In a robot's arm, an upright idler shaft passes the tool's rotation from one toothed belt to the next. This part holds the shaft's bearing housing and must let it shift to tighten the belt toward the tool.

Datum: the shaft's axis, +x toward the tool.
- Housing: body Ø42 passes through; its Ø60 flange rests on top, with four holes for M4 on Ø51 at 45°.
- Four flat-topped posts with M5 threads at (−4, ±55) and (26, ±52).
- Adjustment: 2.5 mm each way along x, set by a tool from the −x side.
- Belt pulls: 430 N toward +x, about 32 mm below the plate's middle, and 110 N toward −x, 13 mm above it.
- Cover walls stand 65 mm off the centre line at x = −15, and 61 mm at x = 37.
- Yearly need: 500.

The two belts tilt this part with about 15 N m (430 × 0.032 + 110 × 0.013), so it needs a stiff plate. I take 8 mm 6061, laser cut, with its threads tapped afterwards in a jig.

Four slots 5.8 mm wide, with 5 mm between their end centres, give the 2.5 mm each way. Behind each rear slot an M4 thread runs in from the edge. A set screw there pushes on the post's M5 screw and so draws the plate back, which tightens the belt. In 8 mm plate that thread keeps 2 mm of metal above and below.

The housing passes through a Ø42.3 hole and is screwed to four M4 threads. A 33 mm radius round it supports the whole Ø60 flange. The sides taper from 63.5 to 59.5 mm off centre, which follows the cover's walls.

The model, in CadQuery:

```python
"""Idler plate."""

import math
import cadquery as cq


def ring(pcd, count, start=0):
    """Points spread evenly on a circle."""
    turns = [math.radians(start + 360 * k / count) for k in range(count)]
    return [(pcd / 2 * math.cos(t), pcd / 2 * math.sin(t)) for t in turns]


def paired(*points):
    """The points and their mirror images in the x axis."""
    return [(x, side * y) for x, y in points for side in (1, -1)]


HOUSING_D = 42
HOUSING_HOLES = ring(51, 4, 45)
PLATE_T, SLOT_W, SLOT_TRAVEL, SLOT_EDGE, TENSION_SCREW = 8, 5.8, 5, 11, (4, 10)
IDLER_SLOTS, IDLER_PLATE, IDLER_PLATE_R = paired((-4, 55), (26, 52)), [(-15, 63.5), (37, 59.5)], 33


def both_sides(points):
    """Half an outline (y >= 0, x rising) closed by its mirror image, counter-clockwise."""
    half = [(x, y) for x, y in points if y]
    return [(x, -y) for x, y in half] + half[::-1]


def tension_screws(slots, back=SLOT_EDGE):
    """Behind the rear slots; a tension screw points from here to the slot's screw."""
    x = slots[0][0] - back
    return (
        cq.Workplane("YZ", origin=(x, 0, PLATE_T / 2))
        .pushPoints([(y, 0) for _, y in slots[:2]])
        .circle(TENSION_SCREW[0] / 2)
        .extrude(back)
    )


slots = IDLER_SLOTS

carrier = (
    cq.Workplane("XY")
    .polyline(both_sides(IDLER_PLATE))
    .close()
    .extrude(PLATE_T)
    .union(cq.Workplane("XY").circle(IDLER_PLATE_R).extrude(PLATE_T))
    .edges("|Z")
    .fillet(3)
)

carrier = (
    carrier.faces(">Z")
    .workplane(origin=(0, 0, 0))
    .hole(HOUSING_D + 0.3)
    .pushPoints(HOUSING_HOLES)
    .hole(4)
    # For the screws of a plate that slides to tension a belt.
    .pushPoints(slots)
    .slot2D(SLOT_TRAVEL + SLOT_W, SLOT_W)
    .cutThruAll()
    .cut(tension_screws(slots))
)

result = carrier
```
